A motor's power receptacle has to stand clear of the housing, with room below it for the leads. Design the piece that carries it; 10,000 are needed a year.

Datum: the housing's flat seat, z = 0, centred under the receptacle; y points to the rear.
- Seat: 44 square, and 64 wide from y = -16 to the rear edge. M4 threads at x = ±28, y = -8.5 and 14.5, 8.9 deep.
- Inside the joint the housing has a pilot, 37.2 x 35.2 x 1.1 with R8 corners, and an earth screw at (-13.2, -6), its head 7 across and 10.5 high. The leads' grommet, 24 x 15 and centred at y = 10, stands 1 above the pilot.
- Receptacle: flange 38 square on a flat gasket; four M3 x 10 screws on a 29.4 square; flange 3 thick, washers 0.4. Its tail, 27 across, reaches 7 below the flange.
- Keep at least 20 free under the tail for looped leads.
- The receptacle's seat may lie at most 35 above the housing.
- Both joints must keep out water to IP67. Coolant spray, oil.

The loop needs 20 mm under a 7 mm tail. At 29 mm high, with a 0.8 mm squeezed gasket, the pedestal leaves 21.7 mm above the housing's pilot and 20.7 mm above the grommet. The earth screw's head reaches 2.5 mm under the tail's edge and leaves only 12.3 mm there, so the leads must loop beside it.

It is a thin hollow box with draft on every side, which suits pressure die casting in A380. Only the two sealing faces and the seal's groove are milled. The room inside starts at about 38 x 36 mm, clears the pilot by at least 0.15 mm, and narrows to 31 mm square below a 3.5 mm roof. Its upper corners have a radius of 14 mm, which leaves solid metal for blind M3 threads beside the port, so no screw opens a leak.

Below, a groove 1.1 mm deep squeezes a 1.5 mm O-ring by 27% while the faces meet metal to metal. The groove's corners are R10.5, so it stays within the 44 mm body where the wider foot ends. The foot, 4.2 mm thick, puts the M4 screws outside the seal.

The model, in FreeCAD:

```python
"""Pedestal."""

from math import cos, radians, sin, tan

import FreeCAD as App
import Part
from FreeCAD import Vector

STOCK = 0.5  # on the machined faces of the pressure die castings
POCKET_DRAFT = 3
PITCH = {2.5: 0.45, 3: 0.5, 4: 0.7, 5: 0.8}
CLEARANCE = {2.5: 2.9, 3: 3.4, 4: 4.5, 5: 5.5}
GROOVE_W = 2
COVER_DRAFT = 2
PEDESTAL_W = 44
PEDESTAL_TOP = 38
PEDESTAL_H = 29
PEDESTAL_R = 2
FOOT_W = 64
FOOT_L = 38
FOOT_T = 4.2
FOOT_M = 4
FOOT_R = 1
FOOT_PITCH = (56, 23)
FOOT_SHIFT = (PEDESTAL_W - FOOT_L) / 2  # the foot is flush with the rear wall
ROOM_W, ROOM_L, ROOM_R, ROOM_TOP, ROOM_TOP_R, ROOF_T, PORT_D = 38, 36, 8, 31, 14, 3.5, 28
PORT_TAP = 7.1
FOOT_GROOVE, FOOT_GROOVE_DEPTH = (43, 40, 10.5), 1.1  # centre line, for an O-ring 45 x 1.5 squeezed by 27%
POWER_PITCH = 29.4
POWER_M = 3


def slope(length, degrees):
    return length * tan(radians(degrees))


def drill_depth(m, thread):
    return thread + 1.6 * PITCH[m]


def tapped_hole(m, thread, x, y, z):
    """The cutter for a blind hole, tapped so deep, down from the given point."""
    depth = drill_depth(m, thread)
    drill = Part.makeCylinder((m - PITCH[m]) / 2, depth, Vector(x, y, z - depth))
    tap = Part.makeCylinder(m / 2, thread, Vector(x, y, z - thread))
    return drill.fuse(tap)


def square(pitch):
    return [(i * pitch / 2, j * pitch / 2) for i, j in ((-1, -1), (1, -1), (1, 1), (-1, 1))]


def foot_holes():
    """In the pedestal's frame."""
    return [(i * FOOT_PITCH[0] / 2, FOOT_SHIFT + j * FOOT_PITCH[1] / 2) for i, j in ((-1, -1), (1, -1), (1, 1), (-1, 1))]


def outline(corners, z):
    """A closed wire of corner arcs (x, y, radius, first angle, last angle) joined by lines."""
    arcs = []
    for x, y, r, first, last in corners:
        angles = [radians(a) for a in (first, (first + last) / 2, last)]
        arcs.append([Vector(x + r * cos(a), y + r * sin(a), z) for a in angles])
    edges = []
    for i, arc in enumerate(arcs):
        following = arcs[(i + 1) % len(arcs)]
        edges.append(Part.Arc(*arc).toShape())
        edges.append(Part.LineSegment(arc[2], following[0]).toShape())
    return Part.Wire(edges)


def rounded_rectangle(width, length, radius, z):
    x, y = width / 2 - radius, length / 2 - radius
    return outline([(x, -y, radius, -90, 0), (x, y, radius, 0, 90),
                    (-x, y, radius, 90, 180), (-x, -y, radius, 180, 270)], z)


def pedestal_base(z):
    """The outline of the foot and the pedestal at height z, with the draft."""
    inset = slope(z + STOCK, COVER_DRAFT)
    wall = PEDESTAL_W / 2
    front = FOOT_SHIFT - FOOT_L / 2
    c = wall - PEDESTAL_R
    x = FOOT_W / 2 - FOOT_R
    y0, y1 = front + FOOT_R, FOOT_SHIFT + FOOT_L / 2 - FOOT_R
    return outline([
        (c, -c, PEDESTAL_R - inset, -90, 0),
        (wall, front, inset, 180, 90),  # inner corner
        (x, y0, FOOT_R - inset, -90, 0),
        (x, y1, FOOT_R - inset, 0, 90),
        (-x, y1, FOOT_R - inset, 90, 180),
        (-x, y0, FOOT_R - inset, 180, 270),
        (-wall, front, inset, 90, 0),  # inner corner
        (-c, -c, PEDESTAL_R - inset, 180, 270),
    ], z)


def pedestal_casting():
    """With its underside already at the sealing face."""
    knee = PEDESTAL_W - 2 * slope(FOOT_T + STOCK, COVER_DRAFT)
    foot = Part.makeLoft([pedestal_base(0), pedestal_base(FOOT_T)], True, True)
    body = Part.makeLoft([
        rounded_rectangle(knee, knee, PEDESTAL_R - (PEDESTAL_W - knee) / 2, FOOT_T),
        rounded_rectangle(PEDESTAL_TOP, PEDESTAL_TOP, PEDESTAL_R, PEDESTAL_H + STOCK),
    ], True, True)
    casting = foot.fuse(body).removeSplitter()
    # Room for the leads
    room = Part.makeLoft([
        rounded_rectangle(ROOM_W, ROOM_L, ROOM_R, -STOCK),
        rounded_rectangle(ROOM_TOP, ROOM_TOP, ROOM_TOP_R, PEDESTAL_H - ROOF_T),
    ], True, True)
    port_h = ROOF_T + STOCK
    port = Part.makeCone(PORT_D / 2, PORT_D / 2 - slope(port_h, POCKET_DRAFT), port_h,
                         Vector(0, 0, PEDESTAL_H - ROOF_T))
    return casting.cut(room).cut(port)


pedestal = pedestal_casting()

# Milled: the upper sealing face, and the groove for the O-ring
pedestal = pedestal.cut(Part.makeBox(FOOT_W, FOOT_W, 10, Vector(-FOOT_W / 2, -FOOT_W / 2, PEDESTAL_H)))
width, length, radius = FOOT_GROOVE
groove_outer = Part.Face(rounded_rectangle(width + GROOVE_W, length + GROOVE_W, radius + GROOVE_W / 2, 0))
groove_inner = Part.Face(rounded_rectangle(width - GROOVE_W, length - GROOVE_W, radius - GROOVE_W / 2, 0))
depth = Vector(0, 0, FOOT_GROOVE_DEPTH)
pedestal = pedestal.cut(groove_outer.extrude(depth).cut(groove_inner.extrude(depth)))

for x, y in foot_holes():
    pedestal = pedestal.cut(Part.makeCylinder(CLEARANCE[FOOT_M] / 2, FOOT_T, Vector(x, y, 0)))
for x, y in square(POWER_PITCH):
    pedestal = pedestal.cut(tapped_hole(POWER_M, PORT_TAP, x, y, PEDESTAL_H))

result = pedestal
Part.show(result)
```
